- Closes the resolver's room at the back of a servo motor, and comes off for service.
- Sits on the rear shield's flat end face (the datum), a cross 126 mm across with arms 79 mm wide.
- The shield offers a turned bore of 84 mm, 6.5 mm deep, round the axis, and two M5 threads, 11 mm deep, at (-55.5, 31.5) and (55.5, -31.5) mm.
- Behind the datum stand the shaft's turning end, 7 mm high on the axis, and loose leads, 7.5 mm high out to a radius of 34 mm.
- In front of the datum, inside the bore, loose leads reach a radius of 35.5 mm; from 6 mm deep on, clamps and a plug reach 37.5 mm.
- It may reach 20 mm behind the datum.
- No load but handling; dust and splashing water (IP64).
- 5,000 a year.

Two screws in opposite corners can't press a flat gasket evenly, so I seal on the bore instead. A pilot of 83.92 mm enters it by 6 mm and carries an O-ring of 2 mm cord in a groove 1.6 mm deep. That squeezes the cord by a fifth however hard the screws pull, and the screws stay outside the seal.

The cover is die-cast in aluminium A380. Only the joint face, pilot and groove are turned, in one chucking, so they run true to each other; the screw holes stay as cast.

The inside is 11.2 mm deep at the axis and 10 mm near the pilot, which clears the shaft by 4 mm and the leads by more than 2. The back is a flat dome, 14.5 mm high in the middle and about 3 mm thick inside the pilot; over the hollows just outside the pilot it is nearly 5 mm thick. The screw heads sit in open corner pockets on 7 mm of metal, so an M5 × 16 has 9 mm of thread.

The part in CadQuery (millimetres):

```python
"""Rear cover."""

from math import radians, tan
import cadquery as cq

HALF = 63
EAR = 39.5  # half the width of an arm
EAR_R = 4
HOLLOW_R = 10
COVER_L = 10.5
STOCK = 0.5  # on machined faces
DRAFT_OUT, DRAFT_IN = 1, 2
ROOM_TOP, ROOM_SIDE, ROOM_FILLET = 58.5, 33.5, 2.5  # an arm's inside
POCKET_REACH = 9.5  # the metal inboard of a screw whose head lies in a pocket
CAST_FILLET, BAY_FILLET = 0.8, 2.2
RIB_T = 2.5  # at the core's mouth, from where the draft thickens it
LEAD_IN = 0.5
SCREW_SIDE, SCREW_OUT = 31.5, 55.5
COVER_SPOTS = [(-SCREW_OUT, SCREW_SIDE), (SCREW_OUT, -SCREW_SIDE)]
GUSSET = 7.5
COVER_SEAT = 7
HEAD_ROOM, HEAD_ROOM_R = 6.8, 5.3  # open pockets round the heads
CLEAR = {3: 3.4, 4: 4.5, 5: 5.5}
CUP_D = 84
COVER_INSET, COVER_EDGE_R, COVER_WALL = 0.4, 2, 3
CROWN_H, CROWN_R, COVER_ROOM_R = 4, 580, 53.5  # the back is a flat dome
PILOT_L, PILOT_WALL, PILOT_PLAY = 6, 4, 0.08
GROOVE_D, GROOVE_W, GROOVE_AT = 80.8, 2.7, 1.5


def lean(depth, angle=DRAFT_IN):
    return depth * tan(radians(angle))


def cross(inset=0):
    """The body's outline."""
    half, ear = HALF - inset, EAR - inset
    return (
        cq.Sketch()
        .rect(2 * half, 2 * ear)
        .rect(2 * ear, 2 * half)
        .clean()
        .vertices(">X or <X or >Y or <Y")
        .fillet(EAR_R - inset)
        .reset()
        .vertices(cq.selectors.BoxSelector((-ear - 1, -ear - 1, -1), (ear + 1, ear + 1, 1)))
        .fillet(HOLLOW_R + inset)
        .reset()
    )


def room(radius):
    """A casting's inside: a circle and four arms, which give way to the bosses in the corners."""
    side, end, narrow = ROOM_SIDE, ROOM_TOP, SCREW_SIDE - POCKET_REACH
    arms = [
        (side, side), (side, end), (-side, end),
        (-side, narrow), (-end, narrow), (-end, -side),
        (-side, -side), (-side, GUSSET - end), (GUSSET - side, -end), (side, -end),
        (side, -narrow), (end, -narrow), (end, side),
        (side, side),
    ]
    return cq.Sketch().polygon(arms).circle(radius).clean().vertices().fillet(ROOM_FILLET).reset()


def bays(outline, hub):
    """What a hub and its ribs leave of a room."""
    along_ribs = cq.selectors.BoxSelector((-HALF, -RIB_T, -1), (HALF, RIB_T, 1)) + cq.selectors.BoxSelector(
        (-RIB_T, -HALF, -1), (RIB_T, HALF, 1)
    )
    return (
        outline.circle(hub, mode="s")
        .rect(2 * HALF, RIB_T, mode="s")
        .rect(RIB_T, 2 * HALF, mode="s")
        .vertices(along_ribs)
        .fillet(BAY_FILLET)
        .reset()
    )


def head_pockets(z, floor, spots):
    """Corners cut away round screw heads."""
    size = 30
    shift = size / 2 - HEAD_ROOM
    # Seen from below, so y is turned over
    centres = [(x + shift * x / abs(x), -(y + shift * y / abs(y))) for x, y in spots]
    outline = cq.Sketch().push(centres).rect(size, size).reset().vertices().fillet(HEAD_ROOM_R).reset()
    return (
        cq.Workplane(cq.Plane((0, 0, z), (1, 0, 0), (0, 0, -1)))
        .placeSketch(outline)
        .extrude(z - floor, taper=DRAFT_IN)
        .faces("<Z")
        .edges()
        .fillet(CAST_FILLET)
    )


def turned(points):
    """A solid of revolution about the axis, from (radius, z)."""
    return cq.Workplane("XZ").polyline(points).close().revolve(360, (0, 0, 0), (0, 1, 0))


PILOT_R = (CUP_D - PILOT_PLAY) / 2
PILOT_CUT = [(PILOT_R - LEAD_IN, -PILOT_L), (PILOT_R, LEAD_IN - PILOT_L), (PILOT_R, 0), (80, 0), (80, -PILOT_L)]

inner, pilot = CUP_D / 2 - PILOT_WALL, PILOT_R + STOCK
top, floor = COVER_L + CROWN_H, COVER_L - COVER_WALL + STOCK

cover = (
    cq.Workplane("XY", origin=(0, 0, -STOCK))
    .placeSketch(cross(COVER_INSET))
    .extrude(top + 1, taper=2 * DRAFT_OUT)
    .intersect(cq.Workplane("XZ", origin=(0, 0, top - CROWN_R)).sphere(CROWN_R))
    .faces("%SPHERE")
    .edges()
    .fillet(COVER_EDGE_R)
)

cover = cover.cut(head_pockets(top, COVER_SEAT, COVER_SPOTS))
depth = COVER_SEAT + STOCK
pin = cq.Solid.makeCone(CLEAR[5] / 2, CLEAR[5] / 2 + lean(depth, 4), depth)
for x, y in COVER_SPOTS:
    cover = cover.cut(cq.Workplane(obj=pin.moved(cq.Location((x, y, -STOCK)))))

# Hollow behind the rim, and the pilot that carries the O-ring
hollow = (
    cq.Workplane("XY", origin=(0, 0, -STOCK))
    .placeSketch(bays(room(COVER_ROOM_R), pilot + 0.1))
    .extrude(floor + STOCK, taper=DRAFT_IN)
    .faces(">Z")
    .edges()
    .fillet(CAST_FILLET)
)
cover = cover.cut(hollow)
cover = cover.union(turned([(0, -STOCK), (pilot + 0.1, -STOCK), (pilot - 0.2, -PILOT_L), (0, -PILOT_L)]))

ceiling = top - COVER_WALL - 0.3
bore = (
    cq.Sketch()
    .polygon([(0, -PILOT_L), (inner, -PILOT_L), (inner - 0.8, floor + 2), (inner / 2, ceiling), (0, ceiling), (0, -PILOT_L)])
    .vertices(cq.selectors.NearestToPointSelector((inner - 0.8, floor + 2, 0)))
    .fillet(2)
    .reset()
)
cover = cover.cut(cq.Workplane("XZ").placeSketch(bore).revolve(360, (0, 0, 0), (0, 1, 0)))

cover = cover.cut(turned(PILOT_CUT))
near, far = -GROOVE_AT, -GROOVE_AT - GROOVE_W
cover = cover.cut(turned([(GROOVE_D / 2, near), (CUP_D, near), (CUP_D, far), (GROOVE_D / 2, far)]))

result = cover
```
